A fan has to pull all its air through a finned condenser standing against an instrument's rear panel. This part closes the space between them and carries the fan. 120 a year.

Datum: the fan's axis, and the front face of the condenser's side plates.

- Fan: 200 mm square, 60 mm deep, 1.6 kg with its finger guard and screws, bore 190 mm, M4 screws at ±85 × ±85 mm, driven from the fan side.
- Side plates: 240 mm high, with front lips reaching 119 mm either side of the axis. M4 nuts in the lips at ±110.85 mm across, ±105 mm up.
- Fins begin 19 mm behind the datum face, the rear panel 66 mm behind it.
- The case roof is 126.8 mm above the axis.
- The side plates close left and right; top, bottom and front are open.

Three open sides call for a channel: one web in front, one flange above and one below. I cut it from 1.2 mm galvanised steel and make two bends.

The web lies on the side plates' lips and has a 190 mm hole, the same as the fan's bore, so no edge stands in the stream. The 19 mm gap to the fins lets the flow spread beyond the round hole.

The channel is 246 mm high outside. This clears the 240 mm plates by 1.8 mm above and below, and the roof by 3.8 mm. Its flanges stop 1 mm short of the rear panel, so they can't hold it off its seat.

Four 5.4 mm holes take clinch nuts for the fan, because nobody can reach behind the web once it is fitted. Four 4.5 mm holes pass the screws into the side plates.

The part in OpenSCAD (millimetres):

```openscad
// Shroud, placed as in the instrument: x runs rearward, z up.
// The fan's axis lies at y = -34, z = 217, the front face of the side plates at x = 522.

$fn = 96;

CLEAR_4 = 4.5;
CLINCH_4 = 5.4;  // shank of a clinch nut

DEPTH = 590;
THICK = 2;  // steel sheet
THIN = 1.2;
BACK = DEPTH - THICK;
FIN_T = 0.2;
FIN_PITCH = 2.5;
FINS = 80;
TUBE_PITCH = 30;
TUBES = 8;
PACK_L = (FINS - 1) * FIN_PITCH + FIN_T;
PACK_H = TUBES * TUBE_PITCH;
PACK_Y = -34;
PACK_Z = 217;
DUCT_L = 66;
DUCT_LIP = 20;
FAN_BORE = 190;
FAN_PITCH = 170;
FAN_X = BACK - DUCT_L - THIN;

top = PACK_Z + PACK_H / 2 + 2 * THIN + 0.6;
bottom = PACK_Z - PACK_H / 2 - 2 * THIN - 0.6;
eps = 0.1;

function four(x, y) = [for (i = [-1, 1], j = [-1, 1]) [i * x, j * y]];

// Holes along x through the fan wall, at [y, z] from the middle of the pack.
module pierce(points, d, reach = 6) {
    for (p = points)
        translate([FAN_X - reach, PACK_Y + p[0], PACK_Z + p[1]])
            rotate([0, 90, 0])
                cylinder(d = d, h = 2 * reach);
}

// Side view of the shroud, rounded at the fan wall and square at the open end.
module outline(inset, r, end) {
    hull() {
        for (z = [bottom + inset + r, top - inset - r])
            translate([FAN_X + inset + r, z])
                circle(r);
        translate([end - 1, bottom + inset])
            square([1, top - bottom - 2 * inset]);
    }
}

// Sheet bent at a radius of THIN.
module fold() {
    translate([0, PACK_Y + PACK_L / 2 + DUCT_LIP, 0])
        rotate([90, 0, 0])
            linear_extrude(PACK_L + 2 * DUCT_LIP)
                difference() {
                    outline(0, 2 * THIN, BACK - 1);
                    outline(THIN, THIN, BACK - 1 + eps);
                }
}

difference() {
    fold();
    pierce([[0, 0]], FAN_BORE, $fn = 240);
    pierce(four(PACK_L / 2 + 12, 105), CLEAR_4);
    pierce(four(FAN_PITCH / 2, FAN_PITCH / 2), CLINCH_4);
}
```
